A toy car has two worm stages of 24 to 1, and the same gear serves both, so 40,000 are needed a year. The nylon worm has one right-hand thread of module 0.5, is Ø6 outside and crosses at right angles, 8.5 mm from the gear's axis; its grooves are 0.15 wider than half the lead. The gear is pushed by hand onto plain Ø2 steel rod. On a ramp it passes 11 N mm, and 37 when all the tyres spin. The worm can't be driven backward, so when a child pushes the car along, something must give way before a tooth breaks. It runs dry.

The grip on the rod is the overload clutch. Its Ø1.92 bore is tight over only 1.6 mm, under the teeth, and slips at about 110 N mm: three times what spinning tyres ask. That puts 110 / 6 = 18 N on the teeth, about where a single one begins to yield, so the margin is thin and needs testing.

The 24 teeth are straight, so the gear leaves a simple mould without turning. The worm's thread leans by 5.7°, which over a 2 mm face amounts to 0.2. I thin the teeth by 0.1, and with the worm's 0.15 there is 0.25 of play to absorb it. A face wider than 2.5 would use it up.

Acetal runs dry on nylon with little wear and bears the press fit. A Ø5 hub brings the length to 4, and its Ø2.05 guide bore keeps the gear from wobbling.

CAD program (build123d, mm):

```python
"""Worm gear. Straight involute teeth, thinned to run with the worm; one tooth points to +x, the hub to +z."""

import math
from build123d import *

DRAFT = 1
ROOT_R = 0.5  # inside corners of the mouldings
PRESS_BORE, GUIDE_BORE = 1.92, 2.05  # a long hub is tight over its grip, and the rest of its bore keeps it square
GEAR_GRIP = 1.6  # the overload clutch: it slips at about 110 N mm, more than the tyres can pass and less than breaks a tooth
LEAD_IN = 0.3
MODULE, PRESSURE_ANGLE, GEAR_TEETH = 0.5, 20, 24
GEAR_FACE, GEAR_L, GEAR_THINNING = 2, 4, 0.1
WORM_LEAD = math.pi * MODULE
HUB_D = 5


def circles(part, radius, z):
    return [e for e in part.edges().filter_by(GeomType.CIRCLE) if abs(e.radius - radius) < 0.2 and abs(e.arc_center.Z - z) < 0.01 and e.is_closed]


def press_bore(start, end, grip=None, blind=False):
    """Bore for a 2 mm shaft, with a lead-in at each open end. With a grip, only that length next to its end is tight."""
    tight, guide, mouth = PRESS_BORE / 2, GUIDE_BORE / 2, (GUIDE_BORE + LEAD_IN) / 2
    lead_in = math.copysign(LEAD_IN, end - start)
    last = end if blind else end - lead_in
    first = last - math.copysign(grip, lead_in) if grip else start + lead_in
    near_end = [(mouth, start), (guide, start + lead_in), (guide, first - lead_in)] if grip else [(mouth, start)]
    far_end = [] if blind else [(mouth, end)]
    with BuildPart(mode=Mode.PRIVATE) as bore:
        with BuildSketch(Plane.XZ):
            Polygon((0, start), *near_end, (tight, first), (tight, last), *far_end, (0, end), align=None)
        revolve(axis=Axis.Z)
    return bore.part


pitch_r = GEAR_TEETH * MODULE / 2
base_r, root_r, tip_r = pitch_r * math.cos(math.radians(PRESSURE_ANGLE)), pitch_r - 1.25 * MODULE, pitch_r + MODULE

def involute(r):
    angle = math.acos(min(base_r / r, 1))
    return math.tan(angle) - angle

def flank(r, side):
    angle = (WORM_LEAD / 2 - GEAR_THINNING) / (2 * pitch_r) + involute(pitch_r) - involute(r)
    return r * math.cos(angle), side * r * math.sin(angle)

with BuildSketch() as tooth:
    with BuildLine():
        for side in (-1, 1):
            Line(flank(root_r - 0.1, side), flank(base_r, side))
            ThreePointArc(flank(base_r, side), flank(pitch_r, side), flank(tip_r, side))
        Line(flank(tip_r, -1), flank(tip_r, 1))
        Line(flank(root_r - 0.1, -1), flank(root_r - 0.1, 1))
    make_face()
with BuildPart() as gear:
    with BuildSketch():
        Circle(root_r)
        with PolarLocations(0, GEAR_TEETH):
            add(tooth.sketch)
    extrude(amount=GEAR_FACE)
    with BuildSketch(Plane.XY.offset(GEAR_FACE)):
        Circle(HUB_D / 2)
    extrude(amount=GEAR_L - GEAR_FACE, taper=DRAFT)
    fillet(circles(gear, HUB_D / 2, GEAR_FACE), ROOT_R)
    add(press_bore(GEAR_L, 0, GEAR_GRIP), mode=Mode.SUBTRACT)

result = gear.part
```
